A robot's elbow must not turn past its range, and this block on the elbow housing is the limit. It lies on a 5 mm packing plate. Seen from the joint's axis, with angles from the middle of the stop, two unhardened 16 mm dowels from the housing pass through 17.5 mm holes in the packing and stand 15 mm out of it at ±13° and two M12 threads lie below at ±4.5°, all at 158.5 mm radius. A reducer flange fills the inside to 140 mm, and the lower arm passes about 30 mm above the packing. The lower arm's cast lug covers 144 to 188 mm radius, from 3 mm above the packing; at the ends of the range its flanks stand at ±34°. It should meet something soft about 1.5° later and steel at about 4°, with 30 kN. Scale and oil are about. 120 robots a year take one each.

At 30 kN the dowels settle the design. The lug strikes one end, off the middle of the pair, so the nearer dowel takes about 29 kN and the other 17: 29 kN over 201 mm² is 144 MPa in shear, and 29,000 / (16 x 15) = 121 MPa against the block. Both dowels are therefore round, in reamed holes placed within 0.02 mm, and the M12 screws, sunk in counterbores, clamp the block against tipping.

Those stresses are averages, and the dowels also bend, as the packing does not support them. With the block held flat, a dowel's bending changes sign halfway through the packing, 2.5 mm from the block. To balance that lever, its 15 mm in the block press one way over 10 mm and back over 5: 29,000 / (16 x (10 - 5)) = 360 MPa. The bending peaks at 29,000 x (2.5 + 2.5) = 145,000 Nmm, which over 402 mm³ is also 360 MPa. The screws' friction is left out. Unhardened dowels and a block of S235, which yields at 225 MPa, can take a set at that. The block is therefore of S690QL, which yields at 690 MPa; S355 yields at 345 MPa at this thickness, which is too little. The housing's designer is asked for through-hardened dowels of the same size, ISO 8734 16 x 50, which yield at well over 1,000 MPa and fit the same holes. No block may be fitted until the housing has them, as the unhardened ones can still bend at 30 kN.

The block is part of a ring, 145 to 183 mm in radius, 60° long and 25 mm thick. Its ends lie 4° past the range. Each is notched for a 24 mm polyurethane buffer that stands 7 mm proud and so meets the lug first.

Outside the notch a steel horn remains, about 8.6 mm wide at its root: 30,000 / (8.6 x 25) = 140 MPa on average. S235 would bear that; S690QL, which the dowels ask for, has more to spare and laser-cuts as cleanly at this thickness. The piece is tumbled and blackened.

The part in OpenSCAD (millimetres):

```openscad
// Stop block, of S690QL for the pressure of its dowels. The origin lies on the joint's axis, level with the packing's top; z points away from the housing. The middle of the stop lies 35 degrees clockwise from x.

$fn = 96;
eps = 0.01;

drill_point = 140;
ream_point = 118;

// M6
pitch = 1.0;
tap_drill = 5.0;
// M12
clear = 13.5;
sink = [20, 12];

stop_ring = [145, 172];
ring = [stop_ring[0], 183];
span = [5, 65];
thickness = 25;
radius = (stop_ring[0] + stop_ring[1]) / 2;
height = 14;

pad_d = 24;
pad_length = 30;
pad_proud = 7;
pad_thread = 6;
pad_stud = 10;

middle = (span[0] + span[1]) / 2;
block_bolt_angle = 4.5;
block_pin_angle = 13;  // two dowels take the blow
pin_d = 16;
pin_depth = 16;

notch_depth = pad_length - pad_proud;
room = 0.6 * pad_d;


// Places on the stop's middle radius; angles count clockwise from x.
module at_angle(angle, z = 0) {
    rotate([0, 0, -angle]) translate([radius, 0, z]) children();
}

// Part of a ring about z, between two angles that count clockwise from x.
module arc_sector(radii, span, thickness) {
    rotate([0, 0, -span[1]])
        rotate_extrude(angle = span[1] - span[0], $fn = 720)
            translate([radii[0], 0]) square([radii[1] - radii[0], thickness]);
}

// Each notch leaves its pad room to bulge, and a horn of steel outside it.
module notch() {
    translate([0, 0, -eps])
        linear_extrude(thickness + 2 * eps)
            offset(r = 2) offset(delta = -2)
                translate([-2 * room, -notch_depth])
                    square([3 * room, 2 * notch_depth]);
}

// A blind hole ends in its drill's point.
module tapped_hole(d, depth) {
    r = tap_drill / 2;
    end = depth + 2 * pitch;
    rotate_extrude()
        polygon([
            [0, eps], [d / 2, eps], [d / 2, -depth], [r, -depth],
            [r, -end], [0, -end - r / tan(drill_point / 2)]
        ]);
}

module bolt_hole() {
    rotate_extrude()
        polygon([
            [0, eps], [sink[0] / 2, eps], [sink[0] / 2, -sink[1]],
            [clear / 2, -sink[1]], [clear / 2, -thickness - eps], [0, -thickness - eps]
        ]);
}

module reamed_hole(d, depth) {
    end = depth + 0.6;
    rotate_extrude()
        polygon([
            [0, eps], [d / 2, eps], [d / 2, -end],
            [0, -end - d / 2 / tan(ream_point / 2)]
        ]);
}


difference() {
    arc_sector(ring, span, thickness);

    for (angle = span) at_angle(angle) notch();

    // The tapped hole in the floor of each notch.
    for (k = [0, 1]) {
        side = 1 - 2 * k;
        at_angle(span[k], height)
            translate([0, -side * notch_depth, 0])
                rotate([-90 * side, 0, 0])
                    tapped_hole(pad_thread, pad_stud + 2);
    }

    for (side = [-1, 1]) {
        at_angle(middle + side * block_bolt_angle, thickness) bolt_hole();
        at_angle(middle + side * block_pin_angle)
            rotate([180, 0, 0]) reamed_hole(pin_d, pin_depth);
    }
}
```
